- Function: the face on the left of a drone's fuselage that the removable wing meets. It is glued on and stays there.
- S in mm behind the nose, X from the centreline (left negative), Z above ground.
- Inner face X −189, glued across two fuselage bodies that meet at S 815; their fillet ends there in a wing section from S 693 to 1085, 48 thick. Outer face X −218: wing section from S 708 to 1085, 47 thick.
- Tubes slide through: 35.8 mm at S 836, Z 352.5; 15.9 mm at S 965, Z 348. The wing's twist puts up to 440 N on the smaller one.
- A locking tongue of 14 × 8 passes at S 1000, Z 341 to 349.
- Sockets sit flush in the outer face, centred at Z 351: power 52 × 16 × 24 deep at S 786, signal 28 × 12 × 14 deep at S 900. Their leads come from the fuselage.
- The wing is changed outdoors.
- 40 a year.

This piece is a shallow box, 29 mm from face to face. The outer plate is closed apart from the tubes, tongue and sockets, so that little dirt enters when the wing is off. The inner plate has two windows, through which the leads reach the sockets. The inner plate is 1.2 mm thick, the outer one 1.6 mm and the skin 1.0 mm.

Each tube has a collar behind both plates, with 0.4 mm of play on diameter for sliding. If the outer collar of the small tube took the whole 440 N, its 7.4 × 16 mm of bearing area would see 3.7 MPa, which is little for nylon.

The sockets drop into pockets with a shoulder behind them, so that mating the plugs pushes against nylon and not against the glue alone. The tongue's way has 0.2 mm fore, aft and below, and 0.1 mm above. The tongue is there to lock the wing, but the tubes have 0.2 mm all round, so it can touch first and take the twist in place of the small tube. That is 440 × 129 / 164 = 346 N, by their distances from the large tube; on 14 × 1.6 mm of the outer plate it makes 15 MPa, about a third of the strength of sintered PA12.

I sinter it in PA12. It lies at a slant in the chamber, as its chord is too long to lie straight.

CAD program (build123d, mm):

```python
"""Root rib left, turned 16 degrees about the x axis to fit the printer. Before that turn x is the brief's X, y is -S and z is Z."""

import math
from bisect import bisect
from collections import namedtuple
from functools import cache
from itertools import accumulate
from build123d import *

SIDES = (1, -1)  # right, left
SKIN = 0.8
WALL = 1.0
RIB = 0.8
ROOT_PLATE = 1.2
PLAY, SLIDE, SEAM = 0.2, 0.4, 0.8  # round what is glued into a printed seat, and what slides in one; width of a panel seam
WING = [(218, 708, 1085), (1350, 752, 1085)]
TIP = [(1310, 750.5, 1085), (1350, 752, 1085), (1425, 768, 1086), (1524, 805, 1095), (1620, 870, 1107), (1672, 944, 1114), (1692, 1006, 1116), (1700, 1072, 1117)]
FILLET = [(60, 600, 1128, 66), (72, 596, 1127, 70), (100, 590, 1116, 72), (130, 596, 1103, 62), (148, 618, 1095, 55), (160, 653, 1090, 52), (175, 678, 1086, 50),
          (195, 697, 1085, 48), (218, 708, 1085, 47)]
THICKNESS, CAMBER, INCIDENCE, TRAILING_Z, TRAILING_EDGE = 0.125, 0.025, 2, 336, 1.2
ROOT_RIB = 189
ROOT = 218
OUTER_JOINT = 832
Spar = namedtuple("Spar", "station z d bore reach")
MAIN_JOINER, REAR_JOINER = Spar(836, 352.5, 35.8, 33.8, (-400, 400)), Spar(965, 348, 15.9, 13.9, (-430, 430))
JOINERS = (MAIN_JOINER, REAR_JOINER)
COLLAR = 8  # length of a rib's seat on a spar
LOCK_STATION, LOCK_Z, TONGUE = 1000, (341, 349), 14  # tongues that lock the wings on
POWER_PLUG = (52, 16)
POWER_PLUG_STATION = 786
POWER_PLUG_DEPTH = 24
SIGNAL_PLUG, SIGNAL_PLUG_STATION = (28, 12), 900
PLUG_Z, PLUG_DEPTH = 351, 14
HINGE_STATION = 1034
HINGE_GAP = 7.6


def at(x, station, z):
    return Vector(x, -station, z)


def box(xs, ys, zs):
    low, high = Vector(min(xs), min(ys), min(zs)), Vector(max(xs), max(ys), max(zs))
    return Solid.make_box(*(high - low), Plane(low))


def block(xs=(-2000, 2000), stations=(-100, 2000), zs=(0, 700)):
    return box(xs, [-station for station in stations], zs)


def rod(start, end, d):
    way = Vector(end) - Vector(start)
    return Solid.make_cylinder(d / 2, way.length, Plane(start, z_dir=way))


def about(middle, size):
    return middle - size / 2, middle + size / 2


def cut(*tools):
    add(tools, mode=Mode.SUBTRACT)


def rounded(corners, radius):
    outline = Wire.make_polygon(corners)
    return Face(outline).fillet_2d(radius, outline.vertices()).outer_wire()


def turned_to_fit(part, turn):
    """A piece that goes into the printer only at a slant."""
    with BuildPart() as piece:
        add(turn * part)
    return piece.part


def faired(rows, t):
    """The row at t, on curves that pass through the given rows and never overshoot them."""
    last = len(rows) - 1
    k = min(max(bisect([row[0] for row in rows], t) - 1, 0), last - 1)
    step = rows[k + 1][0] - rows[k][0]
    u = (t - rows[k][0]) / step

    def slope(i, j):
        p, q = ((rows[n + 1][j] - rows[n][j]) / (rows[n + 1][0] - rows[n][0]) for n in (max(i - 1, 0), min(i, last - 1)))
        return 2 * p * q / (p + q) if p * q > 0 else 0

    return [(1 - u) ** 2 * ((1 + 2 * u) * rows[k][j] + u * step * slope(k, j)) + u * u * ((3 - 2 * u) * rows[k + 1][j] - (1 - u) * step * slope(k + 1, j)) for j in range(1, len(rows[0]))]


def spaced(rows, start, end, step):
    """Places for the sections of a loft, at even steps along its outline."""
    fine = [start + (end - start) * k / 400 for k in range(401)]
    run = [0, *accumulate(math.hypot(b - a, faired(rows, b)[0] - faired(rows, a)[0]) for a, b in zip(fine, fine[1:]))]
    count = math.ceil(run[-1] / step)
    return [fine[bisect(run, run[-1] * k / count) - 1] for k in range(count)] + [end]


Foil = namedtuple("Foil", "leading trailing thick camber z incidence")


def wing_foil(x):
    if x < ROOT:
        leading, trailing, thick = faired(FILLET, x)
        return Foil(leading, trailing, thick, CAMBER * (WING[0][2] - WING[0][1]), TRAILING_Z, INCIDENCE)
    leading, trailing = faired(WING if x <= WING[1][0] else TIP, x)
    return Foil(leading, trailing, THICKNESS * (trailing - leading), CAMBER * (trailing - leading), TRAILING_Z, INCIDENCE)


def foil_heights(foil, station):
    """Lower and upper surface of a NACA four-digit section."""
    u = max((station - foil.leading) / (foil.trailing - foil.leading), 0)
    half = 5 * foil.thick * (0.2969 * math.sqrt(u) - 0.126 * u - 0.3516 * u ** 2 + 0.2843 * u ** 3 - 0.1036 * u ** 4) + u * TRAILING_EDGE / 2
    mean = foil.z + (foil.trailing - station) * math.tan(math.radians(foil.incidence)) + 4 * foil.camber * u * (1 - u)
    return mean - half, mean + half


def foil_section(foil, place, wall=0, sweep=0):
    """The section, or what lies a wall inside it; place turns a station and a height into a point."""
    end, chord = foil.trailing, foil.trailing - foil.leading
    while wall > 0 and (heights := foil_heights(foil, end))[1] - heights[0] < 2 * wall + 0.8:
        end -= 0.1
    outline = lambda t: Vector(station := foil.leading + (end - foil.leading) * (1 - math.cos(t * math.pi / 2)), foil_heights(foil, station)[t > 0])
    points = []
    for k in range(-16, 17):
        here, along = outline(k / 16), (outline(min(k / 16 + 0.002, 1)) - outline(max(k / 16 - 0.002, -1))).normalized()
        setback = wall * (math.hypot(1, sweep) - 1) * (1 - (here.X - foil.leading) / chord) ** 4
        points.append(place(here.X + wall * along.Y + setback, here.Y - wall * along.X))
    return Wire([Edge.make_spline(points, parameters=list(range(33))), Edge.make_line(points[-1], points[0])])


@cache
def wing(start, end, wall=0):
    """The wing between two offsets, or what lies a wall inside it."""
    offsets = spaced(FILLET, start, end, 12) if start < ROOT else spaced(TIP, start, end, 25) if end > WING[1][0] else (start, end)
    sweep = lambda x: wing_foil(x + 0.5).leading - wing_foil(x - 0.5).leading if not ROOT <= x <= WING[1][0] else 0
    return Solid.make_loft([foil_section(wing_foil(x), lambda station, z: at(x, station, z), wall, sweep(x)) for x in offsets])


def rib_window(foil, stations, place, way):
    """A lightening hole that leaves a flange along each skin; cables pass through it."""
    (front_low, front_high), (rear_low, rear_high) = (foil_heights(foil, station) for station in stations)
    flange = min(4.5, (rear_high - rear_low) / 4)
    corners = [place(stations[0], front_low + flange), place(stations[1], rear_low + flange), place(stations[1], rear_high - flange), place(stations[0], front_high - flange)]
    return Solid.extrude(Face(rounded(corners, 0.35 * (min(front_high - front_low, rear_high - rear_low) - 2 * flange))), way)


def spar_rod(spar, offsets, grow=0):
    return rod(at(offsets[0], spar.station, spar.z), at(offsets[1], spar.station, spar.z), spar.d + grow)


def tongue(offsets, grow=0):
    return block(offsets, about(LOCK_STATION, TONGUE + 2 * grow), (LOCK_Z[0] - grow, LOCK_Z[1] + grow / 2))


def plug_seat(face, way, station, size, depth=PLUG_DEPTH):
    """A pocket with a shoulder, for half of a self-mating connector; way points from the joint face into the piece."""
    room = lambda grow, start, end: block((face + way * start, face + way * end), about(station, size[0] + grow), about(PLUG_Z, size[1] + grow))
    add(room(2.6, 0.6, depth + 1.2))
    cut(room(PLAY, 0, depth), room(-3, 0, depth + 2))


def spar_seats(spar, seats, offsets, play):
    """Collars for a spar, and its way between two offsets, with a lead-in at each."""
    add([spar_rod(spar, seat, play + 2 * RIB) for seat in seats])
    cut(spar_rod(spar, (offsets[0] - 1, offsets[1] + 1), play))
    cut(*[Solid.make_cone(spar.d / 2 + 0.7, spar.d / 2, 0.7, Plane(at(x, spar.station, spar.z), z_dir=(way, 0, 0))) for x, way in zip(offsets, SIDES)])


def wing_shell(ribs, spars, seams=(), closed=(), skin=SKIN, inner_rib=RIB, end_rib=RIB, collar=COLLAR):
    """A length of wing with ribs at these offsets. seams: its ends that show a groove; closed: (rib, window) pairs that aren't cut."""
    start, end = ribs[0], ribs[-1]
    first, last = start + (start in seams) * SEAM / 2, end - (end in seams) * SEAM / 2
    faces = [first + end_rib, *[x + way * inner_rib / 2 for x in ribs[1:-1] for way in (-1, 1)], last - end_rib]
    bays = [wing(a, b, skin) for a, b in zip(faces[::2], faces[1::2])]
    has_aileron = start >= OUTER_JOINT
    web = HINGE_STATION - HINGE_GAP
    with BuildPart() as shell:
        add(wing(first, last))
        for x in seams:
            add(wing(*((x, first + RIB / 2) if x == start else (last - RIB / 2, x)), SEAM))
        if has_aileron:
            cut(block(stations=(web, 1200)))
            bays = [bay.cut(block(stations=(web - skin, 1200))) for bay in bays]
        cut(*bays)
        windows = [rib_window(foil, stations, lambda station, z: at(x - 2, station, z), (4, 0, 0))
                   for x, foil in ((x, wing_foil(x)) for x in ribs) for k, stations in enumerate(((foil.leading + 18, 814), (858, 951), (980, 1016))) if (x, k) not in closed]
        cut(*windows)
        seats = [(start + 0.6, start + COLLAR), *[about(x, collar) for x in ribs[1:-1]], (end - COLLAR, end - 0.6)]
        for spar in spars:
            spar_seats(spar, seats, (start, end), SLIDE if spar in JOINERS else PLAY)
    return shell.part


RIB_SLANT = Rot(16, 0, 0)


@cache
def make_root_rib_right():
    with BuildPart() as rib:
        add(wing_shell((ROOT_RIB, ROOT), JOINERS, seams=(ROOT,), closed=[(x, k) for x in (ROOT_RIB, ROOT) for k in range(3) if x == ROOT or k == 2], skin=WALL, end_rib=ROOT_PLATE))
        plug_seat(ROOT, -1, POWER_PLUG_STATION, POWER_PLUG, POWER_PLUG_DEPTH)
        plug_seat(ROOT, -1, SIGNAL_PLUG_STATION, SIGNAL_PLUG)
        cut(tongue((ROOT_RIB - 1, ROOT + 1), PLAY))
    return turned_to_fit(rib.part, RIB_SLANT)


right = make_root_rib_right()

with BuildPart() as left:
    add(right)
    mirror(about=Plane.YZ, mode=Mode.REPLACE)

result = left.part
```
